An upright aluminium magazine, 20 mm wide and 197 mm high, has a 6.2 mm wide channel open along its front, full of 6 x 3 mm disc magnets. A front closure must keep the magnets in and let the operator see from the bench how many remain. The magazine offers M3 threads 6.5 mm either side of the channel's middle, at heights 50, 96, 142 and 188 from its foot, and an 8.4 mm wide 90° funnel at the top, centred 3.1 mm behind the front face, which must not be blocked. Fingers touch the edges at each refill. Make 120 a year.

Seeing the stack calls for an opening that no magnet can leave. A slot 2.5 mm wide does that in front of 6 mm discs. It is 173 mm long and stops 12 mm from each end, so the strip stays in one piece.

The strip is 1.5 mm aluminium sheet: not magnetic, so the discs slide past it. It is laser-cut to the magazine's own 20 x 197 mm, with eight 3.4 mm clearance holes.

The funnel is 4.2 mm in radius at the top and so reaches 1.1 mm into the strip. Strip and magazine are therefore countersunk together in one jig, which leaves no step to catch a magnet. Left square from the laser, the front edges could cut a finger at a refill. A chamfer mill therefore breaks them by 0.25 mm, the slot's included, and the strip is anodised. At the top this chamfer ends 0.15 mm short of the funnel. The screw holes stay square, as the screws' heads cover them.

The part in OpenSCAD (millimetres):

```openscad
// Magazine strip.

$fn = 96;

CLEAR = 3.4;  // M3
SHEET = 1.5;  // the strip's thickness
EDGE_BREAK = 0.25;  // on the front edges, which fingers touch
MAGNET = [6, 3];
LANE_W = MAGNET[0] + 0.2;
MAGAZINE_HALF = 10;
MAGAZINE_Y = -LANE_W / 2;
MAGAZINE_H = 197;
MAGAZINE_MOUTH = 8.4;  // takes a stack from 1.2 aside
MAGAZINE_SCREWS = [for (x = [-6.5, 6.5], k = [0:3]) [x, 119 + (k - 1.5) * 46]];
CORNER = 1;
SLOT_L = MAGAZINE_H - 24;
SLOT_W = 2.5;
eps = 0.01;

// The strip lying on its back, its front edges broken.
module plate() {
    hull()
        for (x = [-1, 1] * (MAGAZINE_HALF - CORNER), y = [CORNER, MAGAZINE_H - CORNER])
            translate([x, y, 0]) {
                cylinder(r = CORNER, h = SHEET - EDGE_BREAK);
                cylinder(r = CORNER - EDGE_BREAK, h = SHEET);
            }
}

module screw_holes() {
    for (p = MAGAZINE_SCREWS)
        translate([p[0], p[1], -eps])
            cylinder(d = CLEAR, h = SHEET + 2 * eps);
}

module slot_ends() {
    for (side = [-1, 1])
        translate([0, MAGAZINE_H / 2 + side * (SLOT_L - SLOT_W) / 2, 0])
            children();
}

module slot() {
    hull()
        slot_ends()
            translate([0, 0, -eps])
                cylinder(d = SLOT_W, h = SHEET + 2 * eps);
    // its broken front edge
    hull()
        slot_ends()
            translate([0, 0, SHEET - EDGE_BREAK])
                cylinder(r1 = SLOT_W / 2, r2 = SLOT_W / 2 + EDGE_BREAK + eps, h = EDGE_BREAK + eps);
}

// A countersink over the channel and its strip.
module magazine_mouth() {
    translate([0, 0, MAGAZINE_H - MAGAZINE_MOUTH / 2])
        cylinder(r1 = 0, r2 = MAGAZINE_MOUTH / 2 + eps, h = MAGAZINE_MOUTH / 2 + eps);
}

difference() {
    translate([0, MAGAZINE_Y, 0])
        rotate([90, 0, 0])
            difference() {
                plate();
                screw_holes();
                slot();  // shows how many are left
            }
    magazine_mouth();
}
```
